Two sliding charging contacts in a robot's rear panel need something behind them to push against. They carry 42 V and 5 A, so the part must not feed a fire. Datum: the panel's back face, midway between the contacts.
- Contact flanges 30 wide and 12 high, centred 13.5 mm above and below. Their backs stand 2 mm behind the face and must be stopped after 9.5 mm more.
- Four coil springs, 5.5 mm outside and 4.3 inside, at ±9.5 across and ±13.5 up, in pockets 6 mm wide and 12 mm deep in the contacts' backs; 40 N in all when both contacts are right in.
- Each contact has a terminal screw at its middle, 6 mm wide and standing 2.5 mm behind it; the cables leave away from the panel, 7 mm above and below the middle. A sensor's lead leaves near the middle.
- The panel offers a rim from 23 to 25 mm either side, and bosses for 2.9 mm tapping screws at ±14 across.
- Panel screw heads begin 28 mm either side.
- 1,000 a year.

This is a small bridge: a floor for the springs, two side walls onto the panel's rim, and two screws. ABS V0 moulds it in one piece and resists burning beside live contacts.

The floor lies 11.5 mm behind the panel, which is 2 mm plus the 9.5 mm stroke, so it also stops the contacts. It is 2.5 mm thick. The walls are 2 mm thick and stand 50 mm apart outside, right on the rim and 3 mm short of the panel's screw heads. Top and bottom stay open.

Tapered pegs 3 mm high, 4 mm across at the root, keep the springs in place. A slot 8 x 35 mm down the middle lets the terminal screws sink into the floor at full stroke and passes all the leads. The screws sit in deep wells that leave 2 mm of plastic under their heads, so short screws reach the bosses. Walls and wells taper along the pull, and the mould needs no slides.

The model, in build123d:

```python
"""Contact holder. Bridges the back of the rear panel and seats the contacts' springs on z = 0, 11.5 mm behind the panel's back face; z points to the panel and y up. The slot passes the terminals and the sensor's lead."""

from build123d import *

DRAFT = 0.5  # degrees on the walls, along the mould's pull
PANEL_BACK = 234
CONTACT_Z = (131.5, 104.5)
CONTACT_STROKE = 9.5
CONTACT_FLANGE = (12, 2)
CONTACT_SPRINGS = 19
CONTACT_BACK = PANEL_BACK - CONTACT_FLANGE[1]
HOLDER_Y = CONTACT_BACK - CONTACT_STROKE
HOLDER_W, HOLDER_H, HOLDER_T, HOLDER_WALL, HOLDER_SCREWS, HOLDER_SLOT = 50, 44, 2.5, 2, 28, (8, 35)
CLEAR = {3: 3.4, 4: 4.5, 5: 5.5, 6: 6.6}  # clearance holes
LOW = (Align.CENTER, Align.CENTER, Align.MIN)
HIGH = (Align.CENTER, Align.CENTER, Align.MAX)

height = PANEL_BACK - HOLDER_Y
with BuildPart() as holder:
    with BuildSketch(Plane.XY.offset(height)):
        RectangleRounded(HOLDER_W, HOLDER_H, 1)
    extrude(amount=-height - HOLDER_T, taper=DRAFT)
    with BuildSketch(Plane.XY.offset(height)):
        Rectangle(HOLDER_W - 2 * HOLDER_WALL, 2 * HOLDER_H)
    extrude(amount=-height, taper=DRAFT, mode=Mode.SUBTRACT)
    with BuildSketch():
        SlotOverall(*HOLDER_SLOT[::-1], rotation=90)
    extrude(amount=-HOLDER_T, mode=Mode.SUBTRACT)
    with GridLocations(CONTACT_SPRINGS, CONTACT_Z[0] - CONTACT_Z[1], 2, 2):  # pegs in the springs
        Cone(2, 1.6, 3, align=LOW)
    with GridLocations(HOLDER_SCREWS, 0, 2, 1):  # wells for the screws
        Cone(4.9, 4.7, height, align=LOW)
        with Locations((0, 0, height - HOLDER_WALL)):
            Cone(3.3, 3.1, height - HOLDER_WALL + HOLDER_T, align=HIGH, mode=Mode.SUBTRACT)
        Hole(CLEAR[3] / 2)

result = holder.part
```
